A grab hangs from its crane by a short link with a pin at each end, the two crossed so that it can swing both ways. One pin design should serve both places.

- Upper place: crane ears with 25 mm holes, 101 mm over their outsides. Between them is a 72 mm wide eye with 25 mm bushes.
- Lower place: two link legs, each 12.7 mm thick, 100.7 mm over their outsides. Between them is a 73 mm wide lug with a 25 mm hole.
- Hanging load 22.9 kN, with jerks 34 kN.
- The joints must still swing freely once the pin is tightened.
- It must be removable at the roadside with ordinary spanners.
- Rain, mud and road salt. 400 a year.

Bending at the lower place decides the steel. Half of 34 kN acts at each leg, about 26 mm from the middle of the lug's half: 17.2 kN × 25.8 mm = 443 N m. In a 24.9 mm shank that is 292 MPa, so I use 42CrMo4, zinc plated against salt.

The pin is a shoulder bolt. Its shank is 101.7 mm long, slightly more than either fork. The washer seats on the step to the M20 thread, and the nut can be tightened to 60 N m without squeezing the ears or legs.

The threaded end is 30 mm long, enough for a washer and a tall lock nut. A 16.6 mm relief, 2 mm from the shoulder, lets the thread run out.

The head is a hexagon 31.75 mm across flats and 10 mm high. Turned from hexagon bar of that size, it needs no milling, and an ordinary spanner holds it.

The model, in CadQuery:

```python
"""Link pin."""

import math

import cadquery as cq


def stepped(*steps):
    """Points (r, z) of a turned contour. Each step: diameter, from, to, and the chamfers at its two ends (negative in a bore)."""
    points = []
    for d, z0, z1, c0, c1 in steps:
        points += [(d / 2 - c0, z0), (d / 2, z0 + abs(c0)), (d / 2, z1 - abs(c1)), (d / 2 - c1, z1)]
    return list(dict.fromkeys(points))


END_PLAY = 1
STRAP_T = 12.7
FORK_Y = 44
BOLT_D = 25
BOLT_PLAY = 0.1
BOLT_THREAD = 20
BOLT_THREAD_L = 30
BOLT_AF = 31.75
BOLT_HEAD = 10
LINK_GRIP = 2 * FORK_Y + STRAP_T + END_PLAY


def half_section(contour):
    points = [(0, contour[0][1]), *contour, (0, contour[-1][1])]
    return cq.Workplane("XZ").polyline(points).close()


def ring_section(groove, other_d):
    """Section of a groove (diameter, from, to), or of the ring in it, as far as another diameter."""
    d, z0, z1 = groove
    return (
        cq.Workplane("XZ")
        .pushPoints([((d + other_d) / 4, (z0 + z1) / 2)])
        .rect(abs(d - other_d) / 2, z1 - z0)
    )


def bolt_contour(grip):
    return stepped((BOLT_THREAD, -grip - BOLT_THREAD_L, -grip, 2, 0), (BOLT_D - BOLT_PLAY, -grip, 0, 0.5, 0))


def bolt_relief(grip):
    return BOLT_THREAD - 3.4, -grip - 5, -grip - 2


grip = LINK_GRIP

shank = half_section(bolt_contour(grip)).revolve(360, (0, 0), (0, 1))
relief = ring_section(bolt_relief(grip), BOLT_THREAD).revolve(360, (0, 0), (0, 1))
head = cq.Workplane("XY").polygon(6, BOLT_AF / math.cos(math.pi / 6)).extrude(BOLT_HEAD)

bolt = shank.cut(relief).union(head)

result = bolt
```
